Design a scanner's height-axis bed, 40 a year, for 1,700 N of thrust. Heights start at the lower end plate's outer face, widths at the screw's line (left plus), depths at the mounting plane: 12 mm shafts lie at ±50, 28 out, tapped M4 at 46, 136, 226, 316; the drive block's foot, 5 out, has M5 at 202, 234 and dowels at 218, ±22; 12 mm end plates, 362 overall, take M5 at ±50, ±73.5, 8 out, and lower pins at ±50, 17 out; the plate behind has M6 at 45, 127 and pins at 100, ±18; switches take M3 at 78, 86, 154, 162, +30; a bracket M4 at 340, −35, −61. A cover 163 wide inside takes M3 at 30, 170, 310, left, 40 out; right, 46 out: M4 at 273, 301, 343, a lead at 287, plugs at 329 (13 mm) and, 37 out, 193 (18 mm).

The shafts need support along their whole length, and a constant section gives that. At 14 m a year a die of my own won't pay, so I saw a stocked 6063 extrusion to 338 mm, which leaves 12 mm for each end plate.

It is a trough 162 mm wide and 58 mm high, with a 5 mm bed and 5 mm walls, so the cover has 0.5 mm a side. A pedestal rises under each shaft. The end plates' screws go into the pedestals' feet and into bosses in the corners.

The back is milled flat, and both shaft seats and the drive block's seat are cut in one holding, so that screw and shafts lie parallel. The block's two dowels press on the bed with 1,700 / (2 x 5 x 5) = 34 MPa. Shaft screws are sunk 7.5 mm from behind to keep the mounting face clear. The coat is powder, with the seats, the back, the ends, the pin holes and the threads masked: powder would tilt the joints, block the pins and insulate the earth bolt at 343.

The model, in CadQuery:

```python
"""Narrow profile, lying on its back: X is the height, Y the width (left plus) and Z the depth, from the brief's datums, so the metal starts at X = 12."""

import cadquery as cq

PITCH = {5: 0.8}
CLEAR = {4: 4.5, 5: 5.5, 6: 6.6}
COUNTERBORE = {4: 8}
DOWEL_D, DOWEL_L, PRESS, SLIP, LEAD_IN = 5, 12, -0.02, 0.02, 0.5


def grid(xs, ys):
    return [(x, y) for x in xs for y in ys]


def pair(half, middle=0):
    return middle - half, middle + half


BED_T, PROFILE_WALL, END_T, BOSS = 5, 5, 12, 15
SHAFT_D = 12
SHAFT_W = 28
PEDESTAL_BASE = 14
PEDESTAL_TOP = 8
PEDESTAL_H = 23.2
SHAFT_SCREW_SEAT = 7.5
LENGTH, HALF, HIGH = 362, 81, 58
BOSS_V, SHAFTS = 66, 50
SHAFT_SCREWS = (46, 136, 226, 316)
DRIVE, DRIVE_SCREWS, DRIVE_DOWELS, DRIVE_V = 192, (10, 42), 26, 22
SWITCH_V = 30
SWITCH_HOLES = [(u, SWITCH_V) for u in (67 + 11, 67 + 19, 173 - 11, 173 - 19)]
ENDS = (50, 73.5)
END_SCREW_W = 8
END_PIN_W = 17
NARROW_MOUNTS, NARROW_DOWELS = grid((45, 127), pair(18)), grid((100,), pair(18))
BRACKET_SCREWS = [(340, -35), (340, -61)]
Z_COVER_SCREWS = grid((30, 170, 310), (40,))
Z_PLUGS = {"Grease plug": ((193, 37), 18), "Brake plug": ((329, 46), 13)}
Z_EARTH = (343, 46)
BOX_U = 287
BOX_SCREWS = [(u, 46) for u in pair(14, BOX_U)]
BOX_LEAD = (BOX_U, 46)


def profile_section():
    """Bed with two walls, corner bosses and a pedestal for each shaft."""
    top, base, wall, lip = PEDESTAL_TOP / 2, PEDESTAL_BASE / 2, HALF - PROFILE_WALL, PEDESTAL_H
    half = [(HALF, 0), (HALF, HIGH), (wall, HIGH), (wall, BOSS), (BOSS_V, BOSS), (BOSS_V, BED_T), (SHAFTS + base, BED_T), (SHAFTS + base, 12), (SHAFTS + top, lip - 3),
            (SHAFTS + top, lip), (SHAFTS - top, lip), (SHAFTS - top, lip - 3), (SHAFTS - base, 12), (SHAFTS - base, BED_T)]
    return half + [(-v, w) for v, w in half[::-1]]


end_screws = [(way * v, END_SCREW_W) for v in ENDS for way in (1, -1)]
end_pins = grid(pair(SHAFTS), (END_PIN_W,))  # in the lower ends of the shafts' pedestals, for the end plate's pins

lower_end = cq.Workplane(cq.Plane(origin=(END_T, 0, 0), xDir=(0, -1, 0), normal=(-1, 0, 0)))
upper_end = cq.Workplane("YZ", origin=(LENGTH - END_T, 0, 0))
underside = cq.Workplane(cq.Plane(origin=(0, 0, 0), xDir=(1, 0, 0), normal=(0, 0, -1)))
bed = cq.Workplane("XY", origin=(0, 0, BED_T))
left_wall = cq.Workplane("XZ", origin=(0, HALF - PROFILE_WALL, 0))
right_wall = cq.Workplane("XZ", origin=(0, -HALF, 0))

profile = (
    cq.Workplane("YZ", origin=(END_T, 0, 0))
    .polyline(profile_section())
    .close()
    .extrude(LENGTH - 2 * END_T)
)

# the shafts' seats, milled with the drive block's in one holding
profile = profile.copyWorkplane(lower_end).pushPoints(grid(pair(SHAFTS), (SHAFT_W,))).hole(SHAFT_D)

profile = (
    profile.copyWorkplane(underside)
    .pushPoints(grid(SHAFT_SCREWS, pair(SHAFTS)))
    .cboreHole(CLEAR[4], COUNTERBORE[4], SHAFT_SCREW_SEAT, SHAFT_W)
    .pushPoints(grid([DRIVE + place for place in DRIVE_SCREWS], pair(DRIVE_V)))
    .cskHole(CLEAR[5], 2.24 * 5, 90, BED_T)
)

profile = (
    profile.copyWorkplane(bed)
    .pushPoints(grid((DRIVE + DRIVE_DOWELS,), pair(DRIVE_V)))
    .hole(DOWEL_D + PRESS, BED_T)
    .pushPoints(SWITCH_HOLES)
    .hole(3, BED_T)
    .pushPoints(NARROW_MOUNTS)
    .hole(CLEAR[6], BED_T)
    .pushPoints(NARROW_DOWELS)
    .hole(DOWEL_D + SLIP, BED_T)
    .pushPoints(BRACKET_SCREWS)
    .hole(4, BED_T)
)

# Blind threads, with the tap drill's run-out.
for end in (lower_end, upper_end):
    profile = (
        profile.copyWorkplane(end)
        .pushPoints(end_screws)
        .hole(5, 12)
        .pushPoints(end_screws)
        .hole(5 - PITCH[5], 12 + 3 * PITCH[5])
    )

# Fitted bores with a lead-in.
profile = (
    profile.copyWorkplane(lower_end)
    .pushPoints(end_pins)
    .cskHole(DOWEL_D + SLIP, DOWEL_D + SLIP + 2 * LEAD_IN, 90, DOWEL_L / 2 + 2)
)

profile = profile.copyWorkplane(left_wall).pushPoints(Z_COVER_SCREWS).hole(3, PROFILE_WALL)

profile = (
    profile.copyWorkplane(right_wall)
    .pushPoints([Z_EARTH, *BOX_SCREWS])
    .hole(4, PROFILE_WALL)
    .pushPoints([BOX_LEAD])
    .hole(12, PROFILE_WALL)
)
for spot, d in Z_PLUGS.values():
    profile = profile.copyWorkplane(right_wall).pushPoints([spot]).hole(d + 2, PROFILE_WALL)

result = profile
```
